- Two jobs at a powered shoulder: clamp the output bearing's outer ring, and end the joint's travel mechanically.
- Heights start at the bearing's far face; angles start midway between the two dowels.
- Turning flange below, its face at height -0.2: six M2.5 threads on a 71.5 mm circle from 30°, and two 3 mm dowels at ±70° on it. The bearing is 66 mm outside, and its outer ring starts at 57.6 mm.
- Fixed housing: a rim up to 66 mm in diameter starts at height 2.5. Its lug is 6 mm wide, reaches radius 40 and spans heights 4.5 to 8.5.
- The lug needs a free way of 198°, centred on 180°.
- The drive can push into the stop with 33 N m.
- 100 a year.

The stop and the clamp turn with the same flange, so one ring does both. I turn it from 7075 and mill the gap in its wall.

The base is 2 mm thick, which leaves 0.5 mm under the housing's rim. Its 62 mm bore laps 2 mm over the bearing's outer ring and stays off the inner one.

A wall 1.5 mm thick stands at the 80 mm outside and rises to height 8.5, level with the lug's top. The cutter leaves flat ends that meet the lug's flat sides. At 33 N m the force is 33 / 0.039 = 850 N. On 1.5 x 4 mm of contact that is 140 MPa, well under the roughly 500 MPa that 7075 bears.

Two 3.02 mm holes fit the dowels closely, so they take the stop's torque and the six small screws only clamp.

The model, in build123d:

```python
"""Shoulder stop ring. The bearing's far face, from which the brief's heights start, lies at z = 19."""

import math
from build123d import *

CLEAR = {2.2: 2.5, 2.5: 2.9, 2.9: 3.3, 3: 3.4, 4: 4.5, 5: 5.5}  # clearance holes
BEARING_OD = 66
BEARING_B = 8
BEARING_Z = 11
BEARING_TOP = BEARING_Z + BEARING_B
CLAMP_PCD = 71.5
CLAMP_T = 2
DOWEL_ANGLE = 70
LUG_W = 6
STOP_R = 40
STOP_WALL = 1.5
STOP_SWEEP = {"Shoulder": 198, "Elbow": 144}  # the lug's free way between the ends of the stop ring's wall: 2 or 3 degrees past each end of the range
SEAM_Z = 27.5
DOWEL_HOLE = 3.02
STOP_RING = [(BEARING_OD / 2 - 2, BEARING_TOP), (STOP_R, BEARING_TOP), (STOP_R, SEAM_Z), (STOP_R - STOP_WALL, SEAM_Z), (STOP_R - STOP_WALL, BEARING_TOP + CLAMP_T),
             (BEARING_OD / 2 - 2, BEARING_TOP + CLAMP_T)]
UP = (Align.CENTER, Align.CENTER, Align.MIN)
CUT = Mode.SUBTRACT


def sin(a):
    return math.sin(math.radians(a))


def cos(a):
    return math.cos(math.radians(a))


def ring_of(pcd, count=6, start=0):
    return [(pcd / 2 * cos(start + 360 * k / count), pcd / 2 * sin(start + 360 * k / count)) for k in range(count)]


RING_DOWELS = [(CLAMP_PCD / 2 * cos(a), CLAMP_PCD / 2 * sin(a)) for a in (-DOWEL_ANGLE, DOWEL_ANGLE)]
OUTER_CLAMP_SCREWS = ring_of(CLAMP_PCD, 6, 30)


def broken(profile):
    """The corners of a turned profile, with a chamfer at each that has a third size."""
    out = []
    for k, p in enumerate(profile):
        if len(p) == 2:
            out.append(p)
            continue
        for q in (profile[k - 1], profile[(k + 1) % len(profile)]):
            f = p[2] / math.dist(p[:2], q[:2])
            out.append((p[0] + (q[0] - p[0]) * f, p[1] + (q[1] - p[1]) * f))
    return out


def outline(corners, plane=Plane.XY):
    with BuildSketch(plane) as sketch:
        with BuildLine():
            Polyline(*broken(corners), close=True)
        make_face()
    return sketch.sketch


def turn(profile):
    revolve(outline(profile, Plane.XZ), Axis.Z)


def post(d, z0, z1, at=((0, 0),), mode=Mode.ADD):
    with Locations(*[(x, y, z0) for x, y in at]):
        Cylinder(d / 2, z1 - z0, align=UP, mode=mode)


def bore(d, z0, z1, at=((0, 0),)):
    post(d, z0, z1, at, CUT)


def scallops(radius, width, spans):
    """What an end mill leaves that comes in from outside, runs along an arc and goes out again."""
    with BuildSketch() as cuts:
        for start, end in spans:
            SlotArc(Edge.make_circle(radius, start_angle=start, end_angle=end), width)
            with PolarLocations(radius, 2, start, end - start, endpoint=True):
                Rectangle(width, width, align=(Align.MIN, Align.CENTER))
    return cuts.sketch


joint = "Shoulder"

start, top = 180 - STOP_SWEEP[joint] / 2, BEARING_TOP + CLAMP_T
with BuildPart() as ring:
    turn(STOP_RING)
    with BuildSketch(Plane.XY.offset(top)):
        add(scallops(STOP_R - 2, LUG_W, [(start, 360 - start)]))
    extrude(amount=SEAM_Z - top, mode=CUT)
    bore(CLEAR[2.5], BEARING_TOP, top, OUTER_CLAMP_SCREWS)
    bore(DOWEL_HOLE, BEARING_TOP, top, RING_DOWELS)

result = ring.part
```
